- Keeps the two sheet-steel skins of a flat paper pocket 2 mm apart along one side.
- Datum: x along the pocket from the rollers' middle, y from the pocket's centre line.
- Skins: 1 mm thick; their full width runs from x = 21 to 367, and the upper one's edge is at y = 122.
- Rivets: 3 mm blind rivets, at x = 38, 194 and 350, y = 116, through 3.2 mm holes.
- Inside the pocket: sheets 210 mm wide, and a sliding clamp strip whose ends reach y = 109.85 and need a straight edge to run along.
- Load: the rivets' squeeze, and a hand on the pocket.
- Two per pocket, one such pocket per machine: 1,600 a year.

Loose washers at the rivets would hold the gap, but would give the clamp strip nothing to run along. A continuous flat strip does both.

It is cut by laser from 2 mm DC01, so the sheet's own thickness sets the gap and nothing needs machining. Zinc rather than paint keeps that thickness and gives the clamp strip a smooth edge.

The strip is 346 mm long, the length of the skins' full width. At 12 mm wide and centred on the rivets, it reaches from the upper skin's edge at y = 122 in to y = 110. That leaves the clamp strip 0.15 mm of play, so it stays square, and puts 5 mm between the spacer and the edge of a 210 mm sheet.

Three 3.2 mm holes match the skins. They lie on the centre line, with 4.4 mm of steel on either side.

The model, in CadQuery:

```python
"""Long spacer. x is the pocket's; y = 0 is the strip's own centre line, which lies at y = 116 in the pocket."""

import cadquery as cq

LONG = 378
MOUTH = 10
GAP = 2
CORNER = 11
SPACER_W = 12
RIVET_IN = 28
RIVET_HOLE = 3.2


def side_rivets(end):
    return [MOUTH + RIVET_IN, (MOUTH + end) / 2, end - RIVET_IN]


end = LONG

spacer = (
    cq.Workplane("XY")
    .moveTo((MOUTH + end) / 2, 0)
    .rect(end - MOUTH - 2 * CORNER, SPACER_W)
    .pushPoints([(x, 0) for x in side_rivets(end)])
    .circle(RIVET_HOLE / 2)
    .extrude(GAP)
)

result = spacer
```
